- Keeps a compression spring straight between two moving pins and takes the thrust of one end.
- Datum: centre of the crank pin, 7.9 mm in diameter, on which the part swings.
- The other pin, 10 mm in diameter, moves along the spring's line between 90.4 and 65.0 mm from the datum.
- Spring: 30 mm outside, 21.5 inside. Its near end stays 14 mm from the datum; a loose seat at its far end bears on the 10 mm pin and slides along the part.
- Force: 140 N at the long position, 850 N at the short one; 16,000 strokes in all.
- A 19 mm bush stands 25 mm from the datum. Its direction comes within 81° of the spring's line.
- Side plates leave 32 mm across the spring.
- Greased, zinc-plated neighbours; 1,500 parts a year.

A flat bar inside the coil is enough: eye at one end, fork at the other. At 20.8 x 4 mm its diagonal is 21.2, just inside the spring's 21.5.

The eye is reamed to 8 mm for the swinging joint. Its bearing pressure is 850 / (4 x 7.9) = 27 MPa, which S355 carries easily. The fork's slot is 10.3 mm wide for the 10 mm pin. It starts 58.9 mm from the eye, so the pin still has 1.1 mm left at its nearest, and the tines still straddle it at 90.4 mm.

The spring stands on two ears, 30 mm across, whose faces lie 14 mm from the eye. Their corners are rounded by 1 mm, so they touch the coil over about 26 mm², or 33 MPa, which S355 also carries easily. The ears are only 6 mm deep because the bush passes behind them with little more than 1 mm to spare.

The outline is laser-cut, the eye reamed, and the piece deburred and zinc plated.

The model, in build123d:

```python
"""Spring guide."""

from build123d import *

LEVER = 4
HOLE = 8
PLAY = 0.3
ANCHOR_D = 10
YOKE_R = 90
CRANK_R = 25
YOKE_ANGLE = -145
SPRING_ANGLE = -62
GUIDE_SHOULDER = 14
GUIDE_W = 20.8
MAIN_D = 30


def polar(radius, angle):
    return Vector(radius, 0).rotate(Axis.Z, angle)


SPRING_PIN = polar(CRANK_R, SPRING_ANGLE)
ANCHOR = polar(YOKE_R, YOKE_ANGLE)
GUIDE = ANCHOR - SPRING_PIN


def outline(points, radius=0, mode=Mode.ADD):
    with BuildSketch() as shape:
        Polygon(*points, align=None)
        if radius:
            fillet(shape.vertices(), radius)
    add(shape.sketch, mode=mode)


def patch(x, y, radius=0, mode=Mode.ADD):
    outline([(x[0], y[0]), (x[1], y[0]), (x[1], y[1]), (x[0], y[1])], radius, mode)


def slot(start, end, width, mode=Mode.ADD):
    SlotCenterPoint((Vector(start) + Vector(end)) / 2, end, width, mode=mode)


def pierce(d, *points):
    with Locations(*points):
        Circle(d / 2, mode=Mode.SUBTRACT)


with BuildPart() as guide:
    with BuildSketch(Plane.YZ):
        slot((0, 0), (GUIDE.length - 2.5, 0), GUIDE_W)
        patch((GUIDE_SHOULDER - 6, GUIDE_SHOULDER), (-MAIN_D / 2, MAIN_D / 2), 1)
        pierce(HOLE, (0, 0))
        slot((YOKE_R - CRANK_R - 1, 0), (GUIDE.length + ANCHOR_D, 0), ANCHOR_D + PLAY, Mode.SUBTRACT)
    extrude(amount=LEVER / 2, both=True)

result = guide.part
```
